Inside a mains power supply, live heat sinks end only 1.1 mm under an earthed steel cover, and something must insulate the gap without blocking the air below. In mm, x from centre and y from the front, the cover's underside is flat for x=±36.4 from y=66 to 334. The live sinks lie at y 104 to 226, a choke starts at y=79.5, and the main transformer ends at y=284.5; a film that wraps the board has flaps folded in under the cover from x=±35.8 to ±28.7, 0.25 below it. Two screwdriver notches, each 8 long, cut the flaps back to x=-34.5 at y=160 and to x=34.5 at y=180. The air reaches 70 °C, the material must be flame-retardant, and the yearly need is 100,000.

With 0.25 between the cover and the flaps below, the part can only be a film of that thickness. It is polycarbonate of V0 grade with adhesive on one face, cut on a steel-rule die and stuck to the cover before the cover goes on.

A plain rectangle does the job. At 70 wide it stays 1.4 clear of the flat's edge on each side, and it overlaps each folded flap by 6.3, so no straight path leads from a live part to the steel between the two films. At the two notches the overlap is only 0.5, which still shuts the path as long as a jig sets the film within 0.5 of centre.

It runs from y = 70 to 290. That covers the choke, the sinks and the whole transformer, with 5.5 to spare at the rear, and starts 4 behind the beginning of the flat. The corners are rounded by 2, so that they don't lift as easily as sharp ones.

The part in CadQuery (millimetres):

```python
"""Roof liner. Insulates the sinks and magnetics from the cover."""

import cadquery as cq

LINER_T = 0.25
ROOF_W, ROOF_FRONT, ROOF_END = 70, 70, 290

result = (
    cq.Workplane("XY")
    .center(0, (ROOF_FRONT + ROOF_END) / 2)
    .rect(ROOF_W, ROOF_END - ROOF_FRONT)
    .extrude(LINER_T)
    .edges("|Z")
    .fillet(2)
)
```
